Closes the burner opening in a round heater shell.

- Datum: the shell's upright axis, angles from the rear, heights from the ground.
- Shell: 762 mm outside diameter. The opening is 72° wide, from 301 to 400 mm high.
- Fixing: 6.3 mm tapping screws into the shell at ±39°, at heights 321 and 390.
- Through the middle pass a gas pipe of 33.4 mm at height 321, an 8 mm tube at 365, and two thin leads at 380, within 15 mm of the centre line. The pipe's malleable elbow, 1 NPT with a band 45 mm across, begins 6 mm inside the shell's outer face, so it is this band that stands in the door.
- The door must come off with the gas pipe still connected. Below it, the shell's outside is free down to 168. There two feet begin, at ±39°, with upright legs 3 mm thick against the shell. Outside the shell the pipe turns aside to a gas valve, which hangs down to 279.5 with its heat shield, on a stand from the base.
- Environment: burner heat, perhaps 300 °C, and damp air.
- Needed: 300 a year.

The pipe stays in place, so the door cannot have a closed hole for it. It has a slot 50 mm wide, open at the top, through which pipe, tube and leads all pass. With its screws out, the door is drawn 6 mm off the shell, to pass the feet, and slides 140 mm down off them. That brings its upper edge to 275, below the elbow's band, which reaches down to 298.5, and below the valve's heat shield, and its lower edge to 140. There it is turned round the shell, clear of the valve's stand, and taken away. Slid down along the shell itself, it would stop on the feet with the band still in the slot.

The slot ends at height 295, which leaves 3.5 mm under the elbow's band and a 15 mm bridge that joins the two halves. Ended at 300, just under the pipe, it would foul the band by 1.5 mm. The band has 2.5 mm of room on each side. It does foul the shell, as the opening's lower edge, at 301, is 2.5 mm too high for it. The gas pipe's designer is therefore asked to make the pipe 8 mm longer, which sets the elbow 2 mm outside the shell; the valve and its stand move out with it. The slot must still clear the band there, as the door is drawn off over it.

The door is 1.5 mm DC01, laser cut and rolled to the shell's outside radius of 381 mm, so that it lies flat on it. It spans 84° and runs from 280 to 415 mm. It laps the opening by 40 mm at each side, 21 mm below and 15 mm above, which leaves room for four 7 mm screw holes. Silicone paint for 600 °C covers it, as powder coat would burn.

CAD program (CadQuery, mm):

```python
"""Burner door."""

import cadquery as cq

BOTH = (-1, 1)
SHEET = 1.5
WRAP_R = 381
OPENING = (72, 301, 400)
DOOR = (84, 280, 415)
DOOR_SLOT_W, DOOR_SLOT_Z, WRAP_SCREW_HOLE = 50, 295, 7  # the slot is for gas pipe with its elbow's band, pilot tube and spark lead; the door slides down off them

DOOR_SCREWS_AT = [(90 + s * (DOOR[0] + OPENING[0]) / 4, z) for s in BOTH for z in (OPENING[1] + 20, OPENING[2] - 10)]


def sector(angle, z0, z1, r0, r1):
    """Part of a round wall, centred on the rear."""
    return (
        cq.Workplane("XZ")
        .polyline([(r0, z0), (r1, z0), (r1, z1), (r0, z1)])
        .close()
        .revolve(angle, (0, 0, 0), (0, 1, 0))
        .rotate((0, 0, 0), (0, 0, 1), 90 - angle / 2)
    )


door = sector(*DOOR, WRAP_R, WRAP_R + SHEET).cut(
    cq.Workplane("XY", origin=(0, WRAP_R, DOOR_SLOT_Z)).rect(DOOR_SLOT_W, 20).extrude(DOOR[2])
)

for angle, z in DOOR_SCREWS_AT:
    screw_hole = (
        cq.Workplane("YZ", origin=(WRAP_R + SHEET, 0, z))
        .circle(WRAP_SCREW_HOLE / 2)
        .extrude(10, both=True)
        .rotate((0, 0, 0), (0, 0, 1), angle)
    )
    door = door.cut(screw_hole)

result = door
```
